The front coil end of an external-rotor fan motor needs a guard, so that no loose wire can reach the rotor that spins over it.

Take the coil's front face as zero. The coil end is a ring from radius 15.8 to 29.2, with a 3 mm rounded outer corner, and reaches back 14 mm to a flat insulating plate. Inside it stands an insulating tube, 15.8 mm in radius at its root and slightly tapered (15.62 mm at the coil's face), which ends 2.5 mm in front of the coil. Round the coil's foot the ends of twelve slot wedges stand 1.7 mm out of the plate, out to radius 30.0.

The rotor's inside wall has a radius of 32.3 mm at 3 mm behind the coil's face and widens toward the plate. Its ceiling is 5.2 mm in front, joined to the wall by a 6 mm radius. Keep at least 0.8 mm from anything that spins.

The wound stator is varnished and baked with this part on it, to class F. Flame-retardant, 20,000 a year.

Only about 3 mm lies between coil and rotor, so the wall must be thin and the part well centred. I mould it in PA6-GF30 V0 with an even 1.2 mm wall.

It is a shallow cup with a hole that centres it on the insulating tube. The tube has tapered to 15.62 mm there, so the hole's radius is 15.7 mm: it slips over the tube with 0.08 mm of play. A hole of 15.8 mm, like the tube's root, would let the cup sit 0.18 mm off centre. The skirt runs back 14 mm to stand on the plate, which sets its height. Inside, the cup starts at radius 30.1, 0.9 mm outside the coil, and its flared foot passes the wedges by 0.3 mm.

The skirt flares by 1° so that it leaves the mould. The rotor's wall widens in the same direction, so at least 0.9 mm stays free along its length if the cup is centred. Pushed to one side by its play, the cup still keeps 0.85 mm free; with the 15.8 mm hole it would keep only about 0.75 mm, 0.05 mm short of the 0.8 mm asked. The outer corner is rounded by 4.2 mm to pass the rotor's 6 mm inside radius, and the front face ends 4 mm below the ceiling. Varnish bonds the cup to the winding, so it has no clips.

The part in CadQuery (millimetres):

```python
"""Winding cover. Its hole fits round the insulating tube, and its skirt stands on the insulating plate.

Z = 0 is the coil's front face, and Z runs back toward the plate.
"""

from math import radians, tan
import cadquery as cq

DRAFT = 2
HOLE_R = 15.7  # the tube has tapered to 15.62 here
COIL_H = 14
COIL_BEND = 3
COVER_R, COVER_T = 30.1, 1.2


def lean(height, angle=DRAFT):
    return height * tan(radians(angle))


def corner(x, y):
    return cq.selectors.NearestToPointSelector((x, y, 0))


eye, flare = HOLE_R, lean(COIL_H, 1)
section = (
    cq.Sketch()
    .polygon([
        (eye, -COVER_T),
        (COVER_R + COVER_T, -COVER_T),
        (COVER_R + COVER_T + flare, COIL_H),
        (COVER_R + flare, COIL_H),
        (COVER_R, 0),
        (eye, 0),
        (eye, -COVER_T),
    ])
    .vertices(corner(COVER_R + COVER_T, -COVER_T))
    .fillet(COIL_BEND + COVER_T)
    .reset()
    .vertices(corner(COVER_R, 0))
    .fillet(COIL_BEND)
    .reset()
)
cover = cq.Workplane("XZ").placeSketch(section).revolve(360, (0, 0, 0), (0, 1, 0))

result = cover
```
